A light frame carries the covers of a machine. At each corner a post stands between a foot plate and the frame's top rail.

The foot plate's top is z = 0, and the rail's underside is at z = 426. The rail is a steel tube 40 mm square, centred over the post, and the covers' side sheet lies flat against its outer face, so the post may not stand out past that face. The foot plate is steel, 65 mm square, with a 12 mm vent hole on the post's axis. The post stands in one corner of the plate, its outer face and one side next to it flush with the plate's edges. Both joints are permanent, and the frame is coated as a whole afterwards.

The covers weigh little. What counts is someone hauling on the frame: take 500 N sideways at the top, all on one post, with its foot held fast. We need 240 a year, all alike.

Bending at the foot decides: 500 x 426 = 213,000 N mm. A square tube of 40 x 3 mm with rounded corners has a section modulus of about 4,860 mm³, so the stress is 44 MPa, far below the 235 MPa of S235. The top moves 0.6 mm.

A thinner wall would carry it too, but 3 mm is easy to weld all round without burning through. At 40 mm the post's sides are flush with the rail's, so the cover sheet lies flat past the joint once the weld on the outer face is ground flush, at the rail and at the foot.

The post is a plain length of 426 mm, sawn square at both ends. It has no holes of its own: the covers are screwed elsewhere, and the open lower end stands over the foot plate's vent, through which air escapes while the frame is welded and baked. Mild steel welds to rail and foot without preparation, and the powder coat of the finished frame protects it.

CAD program (build123d, mm):

```python
"""Frame post, drawn at its height in the machine: the foot plate's top is at z = 1008 here."""

from build123d import *

RIGHT = (1, 0, 0)
BACK = (0, 1, 0)
UP = (0, 0, 1)


def about(half, middle=0):
    return (middle - half, middle + half)


BODY_TOP = 1476
SHEET = 2
BRIDGE_TOP = 1000
TUBE = 40
TUBE_WALL = 3
TUBE_R = 4
FRAME_FOOT_T = 8
FRAME_Z = BODY_TOP - SHEET - TUBE / 2
FRAME_POST_Z = (BRIDGE_TOP + FRAME_FOOT_T, FRAME_Z - TUBE / 2)
CUT = Mode.SUBTRACT


def outline(points):
    """A sketch through (u, v) or (u, v, corner radius)."""
    with BuildSketch() as shape:
        Polygon(*[p[:2] for p in points], align=None)
        for u, v, radius in (p for p in points if len(p) == 3 and p[2]):
            fillet(shape.vertices().sort_by_distance((u, v, 0))[0], radius)
    return shape.sketch


def oblong(u, v, radius=0):
    return outline([(u[0], v[0], radius), (u[1], v[0], radius), (u[1], v[1], radius), (u[0], v[1], radius)])


def prism(axis, span, sketch, mode=Mode.ADD):
    """Extrudes a sketch over a span of an axis. Its (u, v) are (y, z) along X, (x, z) along Y and (x, y) along Z."""
    plane, way = {"X": (Plane.YZ, RIGHT), "Y": (Plane.XZ, BACK), "Z": (Plane.XY, UP)}[axis]
    extrude(Pos(Vector(way) * min(span)) * (plane * sketch), abs(span[1] - span[0]), dir=way, mode=mode)


def tube(axis, span, u, v):
    prism(axis, span, oblong(about(TUBE / 2, u), about(TUBE / 2, v), TUBE_R))
    prism(axis, span, oblong(about(TUBE / 2 - TUBE_WALL, u), about(TUBE / 2 - TUBE_WALL, v), TUBE_R - TUBE_WALL), CUT)


with BuildPart() as post:
    tube("Z", FRAME_POST_Z, 0, 0)

result = post.part
```
